A felt gear oils the big drive pinion of a track carriage, and it needs something to hang from. Datum: the felt gear's axis, at the underside of the drive plate.

The gear's axle has an 18 mm shoulder 109 below the datum, with an M10 stud 12 long above it that takes a thin nut. An oil hose drops through the plate straight down onto the stud, so keep that line free. The plate has two M6 threads, 44 from the axis in x and 10 to each side in y.

The pinion's axis is at x 101, y 85. Its teeth reach 108 from there, and their top face is 7 below the axle's shoulder. A gearbox neck of 90 diameter on the same axis hangs 80 below the plate. The felt only rubs, with a few newtons. Everything gets oily. 200 a year.

With a few newtons to carry, this is a strip of sheet: S235, 4 thick and 36 wide, cut by laser, bent twice to a Z and zinc plated.

The lower flange takes the M10 stud in an 11 mm hole. Sheet and thin nut use about 9 of the stud's 12 mm. The flange overhangs the pinion's teeth and stays 7 mm above them.

The web stands 22 mm from the axis, which leaves the hose its straight way down and the nut a flat to sit on. The upper flange turns away from the axle, so the lower one doesn't cover the two M6 screws. It ends 58 mm from the axis, short of the gearbox neck. The bends have 4 mm inside radii, and all three holes stay clear of them.

CAD program (FreeCAD, mm):

```python
"""Felt bracket. The origin is on the felt gear's axis at the axle's shoulder, 109 below the drive plate; z points up."""

import FreeCAD as App
import Part
from FreeCAD import Vector

CLEAR = {6: 6.6, 10: 11}
PLATE_TOP = 330
CARRIAGE_T = 25
PLATE_UNDER = PLATE_TOP - CARRIAGE_T
DRIVE_PLATE_T = 20
FELT_ARM_Z, FELT_ARM_T, FELT_ARM_W, FELT_ARM_XS, FELT_SCREWS = 176, 4, 36, (-15, 22, 58), (44, 10)  # FELT_ARM_Z and PLATE_TOP are heights above the floor; FELT_ARM_XS and FELT_SCREWS count from the felt gear's axis
BEND_R = 4  # inside the bends


def fillet_corners(solid, corners, radius):
    """Round the edges along y that pass through the given corners."""
    edges = [e for e in solid.Edges if any(e.CenterOfMass.distanceToPoint(c) < 0.01 for c in corners)]
    return solid.makeFillet(radius, edges)


FELT_ARM_H = PLATE_UNDER - DRIVE_PLATE_T - FELT_ARM_Z

start, bend, end = FELT_ARM_XS
left, right = bend - FELT_ARM_T / 2, bend + FELT_ARM_T / 2
edge = [
    (start, 0), (right, 0), (right, FELT_ARM_H - FELT_ARM_T), (end, FELT_ARM_H - FELT_ARM_T),
    (end, FELT_ARM_H), (left, FELT_ARM_H), (left, FELT_ARM_T), (start, FELT_ARM_T),
]
points = [Vector(x, -FELT_ARM_W / 2, z) for x, z in edge]
piece = Part.Face(Part.makePolygon(points + points[:1])).extrude(Vector(0, FELT_ARM_W, 0))

inside = [Vector(left, 0, FELT_ARM_T), Vector(right, 0, FELT_ARM_H - FELT_ARM_T)]
outside = [Vector(right, 0, 0), Vector(left, 0, FELT_ARM_H)]
piece = fillet_corners(piece, inside, BEND_R)
piece = fillet_corners(piece, outside, BEND_R + FELT_ARM_T)

holes = [
    Part.makeCylinder(CLEAR[6] / 2, FELT_ARM_T, Vector(FELT_SCREWS[0], side * FELT_SCREWS[1], FELT_ARM_H - FELT_ARM_T))
    for side in (-1, 1)
]
holes.append(Part.makeCylinder(CLEAR[10] / 2, FELT_ARM_T))

result = piece.cut(holes)
Part.show(result)
```
